The deck of a mower is lifted by an actuator that pushes a forked lever. This part is the fork's inner side, and the only one that reaches down to the pivot.

Measured from the pivot along the lever:
- at 0, a hub of 36 mm diameter, to be welded in;
- at 70 mm, a loose 14 mm sleeve that carries the actuator's pin;
- at 114 mm, a 22 mm tube that joins the left and right levers, to be welded in;
- from 54 to 100 mm, a web welded across the front edge, 22 mm ahead of the lever's centreline. It ties in the outer side of the fork.

The actuator pushes with 3,000 N, across the lever and 35.5 mm outboard of this part's middle. There is 20 mm of room for this part, between a rod end and a frame rail. Beyond the rod end, 24.5 mm inboard from middle to middle, the 8 mm crank plate that lifts the deck is welded to the same hub and tube. The part works outdoors. 600 are needed each year.

The actuator pushes to one side of this plate, so it twists the lever as well as bending it. This plate and the crank plate take that as a pair, and I count on no help from the levers at the cross tube's other end. With moments taken about the crank plate, this plate carries 3,000 N × 60 / 24.5 = 7,350 N. The bending is greatest at the top of the hub: 7,350 N × 52 mm = 382 N m. There the plate is 50 mm wide and 5 mm thick, so the stress is 382,000 / 2,075 = 184 MPa. In S355 that leaves a factor of 1.9 for shocks and for the weld beside it.

The plate is 44 mm wide along the web, so its front edge meets the web. It widens to a 27 mm radius round the hub, which leaves a 9 mm ring to weld to, and narrows to 16 mm round the cross tube.

The hub and tube holes are 0.2 and 0.3 mm over size for welding in a jig. The sleeve's hole is 14.3 mm, so that the sleeve slides through after painting. It is a flat laser-cut part; a milled one would gain nothing.

CAD program (build123d, mm):

```python
"""Inner cheek. Runs on down to the hub, so that it and the crank plate take the lever's twist as a pair"""

from build123d import *

LOW = (Align.CENTER, Align.CENTER, Align.MIN)
LEVER_L = 114
PIN_R = 70
CRANK_BOSS, CRANK_EYE = 27, 18
CROSS_TUBE_D = 22
FORK_T, FORK_FOOT, FORK_W, FORK_WEB = 5, 44, 44, (54, 100)
CRANK_HUB_D = 36
PIN_SLEEVE_D = 14


def holes(d, points, z0, z1):
    """Holes along z."""
    with Locations(*[(x, y, z0) for x, y in points]):
        Cylinder(d / 2, z1 - z0, align=LOW, mode=Mode.SUBTRACT)


def make_fork_cheek():
    """Origin at the crank's pivot, y along the lever."""
    tip = CRANK_EYE - 2
    with BuildPart() as part:
        with BuildSketch():
            with BuildLine():
                Polyline((-tip, LEVER_L), (-FORK_W / 2, FORK_WEB[1]), (-FORK_W / 2, FORK_FOOT), (FORK_W / 2, FORK_FOOT), (tip, LEVER_L))
                ThreePointArc((tip, LEVER_L), (0, LEVER_L + tip), (-tip, LEVER_L))
            make_face()
        extrude(amount=FORK_T / 2, both=True)
        holes(CROSS_TUBE_D + 0.3, [(0, LEVER_L)], -FORK_T, FORK_T)
        holes(PIN_SLEEVE_D + 0.3, [(0, PIN_R)], -FORK_T, FORK_T)
    return part.part


with BuildPart() as part:
    add(make_fork_cheek())
    with BuildSketch():
        with BuildLine():
            Polyline((-CRANK_BOSS, 0), (-FORK_W / 2, FORK_FOOT), (FORK_W / 2, FORK_FOOT), (CRANK_BOSS, 0))
            ThreePointArc((CRANK_BOSS, 0), (0, -CRANK_BOSS), (-CRANK_BOSS, 0))
        make_face()
    extrude(amount=FORK_T / 2, both=True)
    holes(CRANK_HUB_D + 0.2, [(0, 0)], -FORK_T, FORK_T)

result = part.part
```
